A desk robot has a recess low on its back for a charging socket and a memory card. This part closes it against dust. Distances run outward from the body's vertical axis, heights from the seam between upper and lower body.
- Recess: 34 mm wide at the seam, 13 high, sides leaning in 4 degrees each, top corners of 2.5 radius, back wall at 70.1, its lower edge 6.8 above the seam.
- Body surface: at 77 at the seam, 73 at the recess's top.
- A latched card reaches out to 71.7, at height 7 to 8 and up to 13 to one side of the middle.
- The lower body has an upright sill, 26.4 wide, from 68.6 to 70.0, 5 high.
- Inboard of the sill a circuit board lies 5 above the seam; its posts leave 37 mm between them.
- It opens with a fingernail, comes out 12 mm, then hangs there and can't get lost.
- Needed: 20,000 a year.

The cover has to grip, bend out of the way and stay attached, so it is one soft piece, injection-moulded in TPE. It is 0.5 mm wider than the recess and holds by that squeeze, while the back wall stops it flush with the body.

Behind a 1.6 mm skin it is hollow, which clears the nearest corner of a latched card by 0.2 mm. The tail is a closed loop round the sill, with strands 3.3 × 2.5 mm. Its inner end lies 12 mm behind the sill, so it catches there when the plug is pulled. A fin on that end rises to 0.15 mm below the circuit board, so the loop can't be lifted over the sill once the board is in.

A lip 8 mm wide stands 1 mm proud at the seam for the fingernail. The underside is flat and serves as the mould's parting face, and the hollow opens there too, so no slide is needed.

CAD program (CadQuery, mm):

```python
"""Port plug. A soft cover that stops on the port's back wall. Its tail is a closed loop round the lower body's sill, which the circuit board locks in.
The origin is on the body's axis, 18 below the seam; z points up and y outward through the recess."""

import math
import cadquery as cq

DRAFT = 1
SHUT_OFF = 4
BODY_R = 77
SEAM = 18
SHOULDER = 77
FLANK_R = 160
FLANK_LEAN = 14.5
PORT_W, PORT_H, PORT_FLOOR, PORT_WALL = 34, 13, 70.1, 1.4  # takes the grip of a USB-C plug, 12.35 x 6.5, and a fingertip on a microSD card
SILL_W = 26.4
PLUG_PULL, PLUG_SQUEEZE, PLUG_SKIN, PLUG_TAIL = 12, 0.5, 1.6, (3.3, 2.5)  # it pulls out until its tail catches on the sill
POWER_Z = 23


def polar(r, angle):
    return r * math.cos(math.radians(angle)), r * math.sin(math.radians(angle))


def taper(depth, angle=DRAFT):
    return abs(depth) * math.tan(math.radians(angle))


FLANK_CENTRE = (BODY_R - polar(FLANK_R, FLANK_LEAN)[0], SEAM - polar(FLANK_R, FLANK_LEAN)[1])
SILL_Y = PORT_FLOOR - PORT_WALL / 2 - 0.1
TAIL_Y = SILL_Y - PORT_WALL / 2 - PLUG_PULL - 0.1


def rib(length, y, tip, root, thick=1.2, draft=0.7):
    """A drafted wall across x, of that length and thickness at its tip."""
    more = 2 * taper(root - tip, draft)
    return (
        cq.Workplane("XY", origin=(0, y, root))
        .rect(length + more, thick + more)
        .workplane(offset=tip - root)
        .rect(length, thick)
        .loft(ruled=True)
    )


def rounded_block(width, length, radius, y, height, draft=0):
    """A block on the seam with rounded corners, from y outward."""
    outline = cq.Sketch().rect(width, length).vertices().fillet(radius)
    return cq.Workplane("XY", origin=(0, y + length / 2, SEAM)).placeSketch(outline).extrude(height, taper=draft)


def bell_body(inset):
    def flank(z):
        return FLANK_CENTRE[0] + math.sqrt((FLANK_R - inset) ** 2 - (z - FLANK_CENTRE[1]) ** 2), z

    top = SHOULDER - inset
    return (
        cq.Workplane("XZ")
        .moveTo(0, SEAM)
        .lineTo(*flank(SEAM))
        .threePointArc(flank((SEAM + top) / 2), flank(top))
        .lineTo(0, top)
        .close()
        .revolve(360, (0, 0, 0), (0, 1, 0))
    )


def charging_port(squeeze=0):
    """The recess for the charging plug and the memory card."""
    top, height = SEAM + PORT_H, PORT_H + 4
    wide = (PORT_W + 0.6 + squeeze) / 2
    narrow = wide - taper(height, SHUT_OFF)
    notch = (
        cq.Workplane("XZ", origin=(0, BODY_R - 10, 0))
        .polyline([(-wide, top - height), (wide, top - height), (narrow, top), (-narrow, top)])
        .close()
        .extrude(-12)
        .edges("|Y and >Z")
        .fillet(2.5)
    )
    floor = cq.Plane(origin=(0, PORT_FLOOR, SEAM), xDir=(1, 0, 0), normal=(0, 1, -taper(1, 0.7)))
    return notch.intersect(cq.Workplane(floor).rect(60, 60).extrude(20))


def plug_pocket():
    """Room for the sill inside the plug's tail, and behind its skin for the charging socket and a latched card."""
    return rounded_block(SILL_W + 0.8, BODY_R, 0.5, TAIL_Y, PORT_H - 2, 2).intersect(bell_body(PLUG_SKIN))


strand, thick = PLUG_TAIL
tail = rounded_block(SILL_W + 0.8 + 2 * strand, PORT_FLOOR - TAIL_Y + 2 * strand, 2, TAIL_Y - strand, thick, DRAFT)
catch = rib(SILL_W, TAIL_Y - strand / 2, POWER_Z - 0.15, SEAM + 1, strand - 0.8)  # its end slides under the board
lip = rounded_block(8, 3, 1, BODY_R - 2, 1.2)  # a lip for the fingernail

result = (
    charging_port(PLUG_SQUEEZE)
    .intersect(bell_body(0))
    .union(tail)
    .union(catch)
    .union(lip)
    .cut(plug_pocket())
)
```
